- Body of a small garnet hopper that rides on a waterjet's ram. The operator must see the level from outside.
- It holds at least 30 s of supply at 700 g/min, about 0.15 l.
- Below: a base with a 63.8 mm spigot, 12 mm high, and a 70 mm shoulder.
- Above: a lid with a 63.8 mm spigot that reaches 26 mm in. Its O-ring, 2.5 mm cord in a 60 mm groove, sits 20 mm below the rim and seals on the bore.
- Two M4 screws enter the lid's spigot from opposite sides, 9 mm below the rim. The O-ring passes them each time the lid is pulled for cleaning.
- The lid is vented, so there is no pressure. Dry grit inside, spray outside.
- One per machine, 30 machines a year.

A clear wall shows the level, so the hopper is stock acrylic tube, 70 mm outside with a 3 mm wall. At its nominal 64 mm the bore fits both spigots and squeezes the 2.5 mm O-ring to 2 mm. Stock tube can be several tenths of a millimetre off, though, and the spigots have only 0.2 mm of play. So each tube is gauged: an end under 63.9 mm is bored to 64 mm as deep as its spigot goes, and a tube over 64.4 mm is not used.

Sawn to 120 mm, the tube has 82 mm free between the spigots. That is 0.26 l, ample for the 30 s.

The O-ring stands 65 mm across when free, so a square rim would shave it. A 15 degree lead-in, 4 mm long, is turned in the mouth. It opens to 66.1 mm, so the ring enters without touching the edge, and about 1.9 mm of wall remains at the rim. Both ends of the cone are rounded.

Two 4.5 mm holes take the lid's screws. The ring slides over them, so their inner edges are rounded by hand. The lower end stays plain and is glued to the base.

CAD program (CadQuery, mm):

```python
"""Hopper tube. The O-ring passes the screw holes, whose inner edges are rounded by hand.

z is the height over the machine's floor: the tube's lower end is at 1985, its rim at 2105 and the lid's top at 2125.
"""

import math
import cadquery as cq

CLEARANCE = 4.5  # M4

HOPPER_D = 70
HOPPER_Z = (1985, 2105)
HOPPER_WALL = 3
MOUTH_L, MOUTH_ANGLE, MOUTH_ROUNDS = 4, 15, (0.5, 3)  # the tube's lead-in for the O-ring, to ISO 3601-2

low, top = HOPPER_Z
bore = HOPPER_D - 2 * HOPPER_WALL
mouth = bore + 2 * MOUTH_L * math.tan(math.radians(MOUTH_ANGLE))

tube = (
    cq.Workplane("XZ")
    .polyline([
        (bore / 2, low),
        (HOPPER_D / 2, low),
        (HOPPER_D / 2, top),
        (mouth / 2, top),
        (bore / 2, top - MOUTH_L),
    ])
    .close()
    .revolve(360, (0, 0), (0, 1))
)
tube = tube.faces(">Z").edges(cq.selectors.RadiusNthSelector(0)).fillet(MOUTH_ROUNDS[0])
tube = tube.edges(cq.selectors.NearestToPointSelector((0, 0, top - MOUTH_L))).fillet(MOUTH_ROUNDS[1])

# The lid's two screws, on opposite sides of the tube
lid_holes = (
    cq.Workplane("XZ", origin=(0, 0, top - 9))
    .circle(CLEARANCE / 2)
    .extrude(HOPPER_D, both=True)
)

result = tube.cut(lid_holes)
```
